A two-start Tr8 x 4 screw, right hand, with 2 mm between crests, drives a printer's lift. This part turns its rotation into lift. The screw is rolled stainless steel, 8 over the crests and 6.2 at the root.
- Seat: the front face of a plate 10 thick with a 16 H7 bore. M3 threads lie ±13.9 across and ±8 up and down from the axis.
- The plate ends 15 below the axis; nothing should hang past it.
- Room round the screw: 20 behind the plate. In front, 7.2 from the seat.
- Load: 90 N along the screw at up to 13 mm/s, thousands of short strokes a print; 215 N in a stall.
- The screw may lie 0.1 off centre and must not bind.
- Greased, indoors. It is the wearing part and is changed from the front.
- 1,000 a year, plus spares.

Brass runs well on greased stainless steel and wears before the screw does. C360 also turns freely, so barrel, seat face and thread are cut from bar in one chucking and run true to each other.

The barrel is 15.96 mm in diameter and 12 mm long, and centres the nut in its bore. With a 5 mm flange and a 2 mm boss the nut is 19 mm long. After the lead-ins about eight pitches of thread remain, each bearing on 16 mm², so 90 N gives 0.7 MPa.

The thread has 0.1 mm of axial backlash and a 6.6 mm minor diameter, which lets the screw lie 0.19 mm off centre before it binds. The load keeps the nut on one flank for most of the work.

A round 40 mm flange would hang 5 mm past the plate, so two flats bring it to 24 mm. The four M3 holes fit inside that.

CAD program (build123d, mm):

```python
"""Nut. z = 0 is the face of the flange on the plate, and z runs to the front."""

import math
from build123d import *

EDGE = 0.5  # chamfer on flange, barrel, boss and bore
BREAK = 0.3  # overlap of the thread's cutter into the bore
CLEARANCE = {3: 3.4, 4: 4.5}
BASE_L = 268
FOOT_T = 5
ARM_T = 10  # the plate that carries the nut
ARM_Y = 80
SCREW_D = 8
SCREW_PITCH = 2
SCREW_STARTS = 2
LEAD = SCREW_PITCH * SCREW_STARTS
FLANK = 15  # half the thread angle
NUT_D, NUT_FLATS, NUT_T = 40, 24, 5
NUT_BOSS_D, NUT_BOSS_H, NUT_MOUTH_D = 16, 2, 10.5
NUT_BARREL_D, NUT_BARREL_L = 16, 12
NUT_PLAY = 0.04  # round its barrel, which is its pilot in the plate
NUT_MINOR, NUT_MAJOR, BACKLASH = 6.6, 8.4, 0.1  # the thread lets the screw lie 0.19 off centre; it lies within 0.1
NUT_PCD, NUT_HOLE_ANGLE = 32, 30
SHAFT_L = 24
MOTOR_Y = BASE_L + FOOT_T
SCREW_Y = MOTOR_Y - SHAFT_L  # the drive end, on the motor's shaft
NUT_Y = ARM_Y - ARM_T
SIDES = (-1, 1)
NUT_HOLES = [(s * NUT_PCD / 2 * math.cos(math.radians(NUT_HOLE_ANGLE)), t * NUT_PCD / 2 * math.sin(math.radians(NUT_HOLE_ANGLE))) for s in SIDES for t in SIDES]
DOWN = (Align.CENTER, Align.CENTER, Align.MAX)


def turned(*profile):
    """A solid of revolution about z, from (radius, z) points."""
    with BuildPart() as solid:
        with BuildSketch(Plane.XZ):
            Polygon(*profile, align=None)
        revolve(axis=Axis.Z)
    return solid.part


def through_hole(d, thickness, lead_in=BREAK):
    """A hole up from z = 0, chamfered at both ends."""
    r = d / 2
    return turned((0, 0), (r + lead_in, 0), (r, lead_in), (r, thickness - lead_in), (r + lead_in, thickness), (0, thickness))


def groove_width(d, play=0.0):
    """Width of the screw's groove at diameter d: half the pitch on the pitch diameter."""
    return SCREW_PITCH / 2 + (d - SCREW_D + SCREW_PITCH / 2) * math.tan(math.radians(FLANK)) + play


def thread_turn(inner, inner_w, outer, outer_w):
    """One turn of a trapezoid, swept along the screw's helix from +x at z = 0."""
    with BuildPart() as turn:
        with BuildLine() as path:
            Helix(LEAD, LEAD, SCREW_D / 2)
        with BuildSketch(Plane.XZ):
            Polygon((inner / 2, -inner_w / 2), (outer / 2, -outer_w / 2), (outer / 2, outer_w / 2), (inner / 2, inner_w / 2), align=None)
        sweep(path=path.line, is_frenet=True)
    return turn.part


NUT_PHASE = (NUT_Y - SCREW_Y + SCREW_PITCH / 2) % SCREW_PITCH

bore, barrel, boss, top = NUT_MINOR / 2, (NUT_BARREL_D - NUT_PLAY) / 2, NUT_BOSS_D / 2, NUT_T + NUT_BOSS_H
under = NUT_MINOR - 2 * BREAK
groove = thread_turn(under, SCREW_PITCH - groove_width(under, -BACKLASH), NUT_MAJOR, SCREW_PITCH - groove_width(NUT_MAJOR, -BACKLASH))
with BuildPart() as nut:
    with BuildSketch():
        Circle(NUT_D / 2)
        Rectangle(NUT_D, NUT_FLATS, mode=Mode.INTERSECT)
    extrude(amount=NUT_T)
    chamfer(nut.edges().group_by(Axis.Z)[-1], EDGE)
    add(turned((0, -NUT_BARREL_L), (barrel - EDGE, -NUT_BARREL_L), (barrel, EDGE - NUT_BARREL_L), (barrel, 0), (boss, 0), (boss, top - EDGE), (boss - EDGE, top), (0, top)))
    with Locations(Pos(0, 0, -NUT_BARREL_L) * Rot(0, 0, 45)):
        add(through_hole(2 * bore, top + NUT_BARREL_L, EDGE), mode=Mode.SUBTRACT)
    with Locations(Pos(0, 0, top) * Rot(0, 0, 45)):
        Cone(0, NUT_MOUTH_D / 2, NUT_MOUTH_D / 2, align=DOWN, mode=Mode.SUBTRACT)
    with Locations(*[(0, 0, NUT_PHASE + k * SCREW_PITCH) for k in range(-math.ceil((NUT_BARREL_L + LEAD) / SCREW_PITCH) - 1, math.ceil(top / SCREW_PITCH) + 1)]):
        add(groove, mode=Mode.SUBTRACT)
    with Locations(*NUT_HOLES):
        Hole(CLEARANCE[3] / 2)

result = nut.part
```
